This bearing holds a worm shaft and swings it out of mesh. Distances run along the shaft from the gear's centre. The housing's 30 mm bore ends at a face at 88 mm; its axis lies 3 mm below the worm's when in mesh. The shaft's 15.96 mm journal runs between a shoulder at 23 mm and a thrust washer at 101 mm, with 280 N either way. A scale collar, 34 mm in bore, fits from 94 to 101 mm, concentric with the shaft. From below at 42 mm comes a screw with a 4 mm dog, its tip 12.5 mm from the bore's axis. At 75 mm a lock screw presses from the rear and oil drips from above. The worm must retreat at least 2.5 mm. Yearly: 1,500.

The 16 mm shaft bore is set 3 mm off the 29.96 mm body. Turning the body 70° moves the worm back 3 × sin 70° = 2.8 mm. The wall is still 4 mm at its thinnest on the plain body.

A 4.4 mm wide slot with a flat floor takes the dog. The floor meets the dog at both ends of the 70°, so one screw is both stop and retainer. A groove 9 mm wide and 29 mm in diameter runs round at 75 mm. It carries oil to a 3 mm hole at any setting and keeps the lock screw's marks below the bearing surface.

The 44 mm flange seats on the housing, and the spigot for the collar is turned about the shaft's axis. Cast iron makes a good oiled bearing and is turned in two settings, one for each axis.

CAD program (FreeCAD, mm):

```python
"""Eccentric sleeve. Z is the worm's axis; the body lies off it toward +Y. In mesh, +Y points down and +X toward the gear. The slot's floor stops on the retaining screw both ways."""

import FreeCAD as App
import Part
from FreeCAD import Vector
from math import cos, radians, sin

EDGE = 0.5
PLAY = 0.04
BOSS_X = 88
LOCK_X = 75
RETAINER_X = 42
SLEEVE_D, ECCENTRIC, SWING, SLEEVE_START, SLEEVE_END, SPIGOT_D = 30, 3, 70, 23, 101, 34
LOCK_GROOVE = (29, 9)
OIL_HOLE = 3
DOG_D = 4
DOG_TIP = 12.5
SHAFT_D = 16
NECK_D = 44
NECK_START = 94


def turned(*corners):
    """A body of revolution about Z from (diameter, z) corners; a third number chamfers the corner."""
    points = []
    for i, (d, z, *size) in enumerate(corners):
        corner = Vector(d / 2, 0, z)
        if size:
            for near in (corners[i - 1], corners[(i + 1) % len(corners)]):
                along = Vector(near[0] / 2, 0, near[1]) - corner
                points.append(corner + along.normalize() * size[0])
        else:
            points.append(corner)
    section = Part.Face(Part.makePolygon(points + [points[0]]))
    return Part.makeSolid(section.revolve(Vector(0, 0, 0), Vector(0, 0, 1), 360))


DOG_FLOOR = DOG_TIP * cos(radians(SWING / 2)) - DOG_D / 2 * sin(radians(SWING / 2))
DOG_SLOT_W, DOG_ANGLE = DOG_D + 0.4, 90 + SWING / 2


def sleeve_body():
    """The part that lies in the housing, about its own axis."""
    d, (groove, width) = SLEEVE_D - PLAY, LOCK_GROOVE
    return turned((0, SLEEVE_START), (d, SLEEVE_START, 1), (d, LOCK_X - width / 2), (groove, LOCK_X - width / 2), (groove, LOCK_X + width / 2), (d, LOCK_X + width / 2), (d, BOSS_X), (0, BOSS_X))


def sleeve_head():
    """The flange, and the spigot for the vernier collar."""
    d = SPIGOT_D - PLAY
    return turned((0, BOSS_X), (NECK_D, BOSS_X), (NECK_D, NECK_START, EDGE), (d, NECK_START), (d, SLEEVE_END, EDGE), (0, SLEEVE_END))


sleeve = sleeve_head().fuse(sleeve_body().translated(Vector(0, ECCENTRIC, 0)))

slot = Part.makeBox(SLEEVE_D, SLEEVE_D, DOG_SLOT_W, Vector(DOG_FLOOR, -SLEEVE_D / 2, -DOG_SLOT_W / 2))
slot.rotate(Vector(0, 0, 0), Vector(0, 0, 1), DOG_ANGLE)
slot.translate(Vector(0, ECCENTRIC, RETAINER_X))
sleeve = sleeve.cut(slot)

sleeve = sleeve.cut(Part.makeCylinder(SHAFT_D / 2, SLEEVE_END + 1))
sleeve = sleeve.cut(Part.makeCylinder(OIL_HOLE / 2, SLEEVE_D, Vector(0, 0, LOCK_X), Vector(0, -1, 0)))

result = sleeve.removeSplitter()
Part.show(result)
```
